Pivot pin for the joint where a walker's control rod meets its lower leg link. From the joint's middle outward, the same on both sides, it passes through half of the rod, a loose sleeve and a side plate. All have 10.5 mm holes, and the plate's outer face is 7.1 mm from the middle.

Everything turns through about 20° once a step, at 15 steps a minute, and needs an easy running fit. The rod pushes across the pin with about 2.5 N; there is hardly any force along it.

The stack is held at each end by the product's C-clip: 1.5 mm thick, 13 mm outside, bore 8.75 mm with bevelled edges, mouth 8.15 mm. Students take the joint apart by hand, and the pin must go in from either side. Keep it light. Yearly quantity is 120.

The 10.5 mm holes and the wish for an easy fit give a diameter of 10.1 mm. I print the pin in PLA, standing on end, so that it comes out round. Layers across the pin are its weak direction, but 2.5 N on this diameter is little.

A head on one end would fix the side it goes in from. Both ends are therefore alike: 0.1 mm beyond the plate's face comes a groove 1.7 mm wide with an 8.8 mm neck, then a short head. The clip's mouth is 0.65 mm narrower than the neck, so it snaps on. The groove's flanks slope at 45°; they match the clip's bevels and print without support.

This makes the pin 20.4 mm long. A 4.5 mm bore runs right through to save weight, and still leaves 2.1 mm of wall under the grooves.

CAD program (FreeCAD, mm):

```python
"""Medium pin."""

from math import radians, tan

import FreeCAD as App
import Part
from FreeCAD import Vector

HOLE_D = 10.5
RUN_PLAY = 0.4
PIN_D = HOLE_D - RUN_PLAY
PIN_BORE = 4.5
NECK_D = 8.8
GROOVE_W, GROOVE_LEDGE = 1.7, 0.1
HEAD_H = 1.3
END_PLAY = 0.1
STUD_H = END_PLAY + GROOVE_W + HEAD_H
EDGE = 0.4
PAD_T = 2.5
ROD_PIN = (44.2, 1.2)
KNEE_GAP, SKEW = 6.9, 3


def half_gap(x):
    """Half the room between the outer link plates, x from the knee."""
    return KNEE_GAP - x * tan(radians(SKEW))


def stud_outline(seat, way=1):
    """Radius and height of a pin's end beyond the face at seat: the clip's groove and the head."""
    r, ledge, neck = PIN_D / 2, PIN_D / 2 - GROOVE_LEDGE, NECK_D / 2
    low, high = END_PLAY, END_PLAY + GROOVE_W
    steps = [(r, low), (ledge, low), (neck, low + ledge - neck), (neck, high - ledge + neck), (ledge, high), (r, high), (r, STUD_H - EDGE), (r - EDGE, STUD_H)]
    return [(x, seat + way * z) for x, z in steps]


def turned(outline):
    """A solid of revolution about z from (radius, height) points."""
    points = [Vector(r, 0, z) for r, z in outline]
    face = Part.Face(Part.makePolygon(points + points[:1]))
    return face.revolve(Vector(0, 0, 0), Vector(0, 0, 1), 360)


grip = half_gap(ROD_PIN[0]) + PAD_T

bore, end = PIN_BORE / 2, grip + STUD_H
result = turned([(bore, EDGE - end), (bore + EDGE, -end), *stud_outline(-grip, -1)[::-1], *stud_outline(grip), (bore + EDGE, end), (bore, end - EDGE)])
Part.show(result)
```
